Please design the guide for the piston rod of a small air cylinder. The datum is the shoulder in the aluminium body against which the guide sits. Its seat there is 12 mm H6 and 3.7 mm deep, and opens into the 16 mm bore.

The rod is ground stainless steel, 5.96 mm h6, and slides 4.6 mm each way up to 150 times a minute, greased. Just ahead of the shoulder lies a lip seal in an open pocket, 9 mm wide and flared to 9.6 mm. The guide must keep that seal in. At the end of the stroke a rubber ring on the piston, 11.5 mm outside and 6.3 mm inside, lands on the guide 4 mm behind the shoulder with up to 140 N.

If a gripper finger jams, the rod presses sideways with about 130 N. Temperature is 0 to 80 °C. Quantity: 2,000 a year.

The guide has three jobs: carry the rod, shut the seal's pocket and take the piston's stop. A plain ring does all three.

I turn it from phosphor bronze, which runs well on greased stainless steel. At 4 mm long it puts its rear face where the rubber lands, 0.3 mm proud of the bore's floor, so the blow goes into bronze. The jammed-finger load is 130 / (6 × 3.6) = 6.0 MPa, low for this material.

The outside is 12.03 mm for a press fit in the 12 mm seat, so nothing else has to hold it. Pressing closes the 6 mm bore by about 0.01 mm, an estimate to be checked on the first parts; the rod should keep 0.03 to 0.06 mm of play. Outside and bore are cut in one chucking to stay concentric. Chamfers of 0.3 mm outside start the press, and 0.2 mm countersinks keep sharp edges off the rod.

CAD program (FreeCAD, mm):

```python
"""Rod bush."""

import FreeCAD as App
import Part
from FreeCAD import Vector

GUIDE_D, BUSH_L = 6, 4  # bronze bush that guides the rod and shuts the seal's pocket
BUSH_SEAT, BUSH_PRESS = 12, 0.03  # pressing closes the bush's bore by about 0.01
BREAK = 0.2  # edge break
LEAD = 0.3  # lead-in chamfer

bush = Part.makeCylinder((BUSH_SEAT + BUSH_PRESS) / 2, BUSH_L)
bush = bush.makeChamfer(LEAD, [e for e in bush.Edges if isinstance(e.Curve, Part.Circle)])

bush = bush.cut(Part.makeCylinder(GUIDE_D / 2, BUSH_L))
bush = bush.cut(Part.makeCone(GUIDE_D / 2 + BREAK, GUIDE_D / 2, BREAK))
bush = bush.cut(Part.makeCone(GUIDE_D / 2, GUIDE_D / 2 + BREAK, BREAK, Vector(0, 0, BUSH_L - BREAK)))

result = bush.removeSplitter()
Part.show(result)
```
